An infrared receiver sits in the snout of a toy and looks straight up. This part covers it and holds it in place. All sizes are in mm from the receiver's centre.

- Receiver: 5 wide, 7 long, 3 high. Its lens, 2.3 across, stands 1.1 above the top face and is 0.6 ahead of centre. Its top face lies about 2.6 under the head's outer surface. Three leads leave the rear end, up to 0.6 above its underside.
- Opening in the head: from 8 ahead to 8.2 behind, 14.4 wide in front and 11.8 behind, with corners of 1.5. Its sides widen upward by 3 degrees.
- The head's wall is 1.5 thick, with at least 6 free behind it. The head is in two halves, which close from left and right round this part.
- The outside continues the curve of the head and looks like dark red glass.
- Light of 940 nm must reach the lens.
- It must not lift out under a fingernail.
- Yearly need: 100,000.

Red polycarbonate gives the look of glass and stands knocks on the snout. It is moulded 1.5 mm thick, like the wall beside it, with 0.15 mm of gap all round. Between the receiver and the outside it is solid, about 2.5 mm thick. The mould must stay under pressure until that has set, or the face sinks there. The thinner wall round it sets first and would cut the pressure off, so the gate must open straight into the thick part, out of sight and clear of the receiver.

A frame on the underside takes the receiver in a pocket of 5.1 x 7.1 mm, where it is glued. The frame stops 1 mm above the receiver's underside, so the leads pass beneath it without a notch.

Straight over the lens is a square hole, 2.7 mm wide at its foot. The light comes in through it, and the dye can be chosen for looks alone.

Two tabs keep the part in. Each is 4 mm long and 1.1 mm thick and reaches about 1.7 mm behind the head's wall, one on each side. As the halves close from left and right they slide over the tabs, so nothing has to snap. Glue then stops it from being pushed inward.

CAD program (CadQuery, mm):

```python
"""Window. x is the toy's left, y runs to the rear, z is up; the middle of the receiver's underside is at RECEIVER_AT."""

import math
import cadquery as cq

DRAFT = 1
GAP = 0.15  # between neighbouring mouldings
HEAD = (
    (-12, 84, -45, 84, 17, 0.5, 2, 2),
    (-12, 98, -46.5, 89, 18, 0.5, 2, 2),
    (-12, 114, -49.5, 92.5, 18.5, 0.5, 2.3, 2.1),
    (-15, 128, -52, 94, 18, 0.5, 2.5, 2.3),
    (-28.5, 131.5, -55, 94.5, 18, 0.52, 2.3, 2.4),
    (-44.5, 127, -58.5, 94.5, 19, 0.5, 2.1, 2.4),
    (-58.5, 130.5, -65, 95, 21, 0.46, 2.1, 2.4),
    (-71, 129.5, -73.5, 96.5, 18, 0.48, 2, 2.3),
    (-80, 123.5, -80.5, 102, 10.5, 0.5, 2, 2.2),
    (-81.5, 113, -81.5, 113, 0, 0.5, 2, 2))
HEAD_WALL = 1.5
WINDOW_FRONT, WINDOW_REAR, WINDOW_WIDTHS, WINDOW_HOLE, WINDOW_TAPER = -60.5, -44.5, (14.2, 11.6), 2.6, 3
RECEIVER, RECEIVER_AT = (5, 7, 3), (0, -52.6, 123.4)
LEFT = (1, 0, 0)


def tan(degrees):
    return math.tan(math.radians(degrees))


def blend(ribs, u):
    """The rib at u, on a cubic B-spline that the given ribs steer. A rib without width closes that end round."""
    def beyond(end, inner):
        if end[4] == 0:
            return (*inner[2:4], *inner[:2], -inner[4], 1 - inner[5], inner[7], inner[6])
        return [2 * a - b for a, b in zip(end, inner)]
    row = [beyond(ribs[0], ribs[1]), *ribs, beyond(ribs[-1], ribs[-2])]
    k = min(max(math.floor(u), 0), len(ribs) - 2)
    t = u - k
    weights = ((1 - t) ** 3, 3 * t ** 3 - 6 * t * t + 4, -3 * t ** 3 + 3 * t * t + 3 * t + 1, t ** 3)
    return [sum(w * v for w, v in zip(weights, column)) / 6 for column in zip(*row[k:k + 4])]


def skin_point(ribs, u, turn, inset=0.0):
    """A point of the skin at rib u, turn radians round from the back, moved inward by inset."""
    back_y, back_z, front_y, front_z, half, widest, back_n, front_n = blend(ribs, u)
    c, s = math.cos(turn), math.sin(turn)
    n = back_n if c > 0 else front_n
    full = (abs(c) ** n + abs(s) ** n) ** (-1 / n)
    share = widest - c * full / 2 + (0.5 - widest) * (c * full) ** 2
    point = cq.Vector(half * s * full, back_y + (front_y - back_y) * share, back_z + (front_z - back_z) * share)
    if inset:
        along = skin_point(ribs, u + 0.01, turn) - skin_point(ribs, u - 0.01, turn)
        normal = along.cross(skin_point(ribs, u, turn + 0.01) - skin_point(ribs, u, turn - 0.01)).normalized()
        point += normal * math.copysign(inset, normal.dot(skin_point(ribs, u, turn + math.pi) - point))
    return point


def skin(ribs, inset=0.0):
    """The solid inside a skin, or inside a surface that lies inset below it, lofted through sections that follow the ribs."""
    first = 0.12 if ribs[0][4] == 0 else 0
    last = len(ribs) - (1.1 if ribs[-1][4] == 0 else 1)
    count, around, front, sections = 3 * len(ribs), 24, 5, []
    for i in range(count):
        u = first + (last - first) * i / (count - 1)
        points = [skin_point(ribs, u, math.pi * (1 + (2 * k - front) / around), inset) for k in range(around)]
        if inset and i in (0, count - 1):  # the ends are flat
            middle = sum(points, cq.Vector()) * (1 / around)
            normal = (points[0] - points[around // 2 + front]).cross(cq.Vector(LEFT)).normalized()
            points = [p - normal * (p - middle).dot(normal) for p in points]
        ways = [(points[k + 1] - points[k - 1]) * (2 / 3) - (points[k + 2] - points[k - 2]) * (1 / 12) for k in (0, front)]
        arcs = ((points[:front + 1], ways, 1), (points[front:] + points[:1], ways[::-1], 2))  # the front of the section, and the rest
        sections.append(cq.Wire.assembleEdges([
            cq.Edge.makeSpline(run, tangents=[w * (1 / pace) for w in ends], parameters=[pace * k for k in range(len(run))], scale=False)
            for run, ends, pace in arcs]))
    return cq.Workplane(obj=cq.Solid.makeLoft(sections))


def pad(at, size, length, draft):
    """A rectangular pad or pocket that starts at a point and widens upward by draft."""
    grow = 2 * length * tan(draft)
    return (
        cq.Workplane("XY", origin=at)
        .rect(*size)
        .workplane(offset=length)
        .rect(size[0] + grow, size[1] + grow)
        .loft(ruled=True)
    )


def slab(low, high):
    return cq.Workplane("XY", origin=low).box(*(b - a for a, b in zip(low, high)), centered=False)


def window_prism(grow):
    ends = []
    for z in (122, 134):
        g = grow + (z - 129) * tan(WINDOW_TAPER)
        front, rear = (w / 2 + g for w in WINDOW_WIDTHS)
        corners = [(-front, WINDOW_FRONT - g), (front, WINDOW_FRONT - g), (rear, WINDOW_REAR + g), (-rear, WINDOW_REAR + g)]
        outline = cq.Sketch().polygon(corners + corners[:1]).vertices().fillet(1.5 + g).reset()
        ends.append(outline.moved(cq.Location(cq.Vector(0, 0, z))))
    return cq.Workplane("XY").placeSketch(*ends).loft(ruled=True)


def make_window():
    x, y, z = RECEIVER_AT
    room = skin(HEAD, HEAD_WALL).cut(
        pad((x, y, z + 1), (RECEIVER[0] + 2.2, RECEIVER[1] + 2.2), 8, DRAFT))  # the receiver's frame
    overhang = (
        slab((-10, y - 3, 123), (10, y + 3, 131))
        .cut(window_prism(-0.1))
        .cut(skin(HEAD, HEAD_WALL + 0.1))
    )
    tabs = (  # one under each half of the head
        slab((-8.2, y - 2, 120), (8.2, y + 2, 130))
        .cut(slab((-5, y - 3, 119), (5, y + 3, 131)))
        .cut(overhang)
        .intersect(skin(HEAD, HEAD_WALL / 2))
        .cut(skin(HEAD, HEAD_WALL + 1.2))
    )
    receiver = cq.Workplane("XY", origin=RECEIVER_AT).box(
        RECEIVER[0] + 0.1, RECEIVER[1] + 0.1, RECEIVER[2] + 0.05, centered=(True, True, False))
    return (
        skin(HEAD)
        .intersect(window_prism(-GAP / 2))
        .cut(room)
        .union(tabs)
        .cut(receiver)
        .cut(pad((x, y - 0.6, z), (WINDOW_HOLE, WINDOW_HOLE), 10, DRAFT))
    )


result = make_window()
```
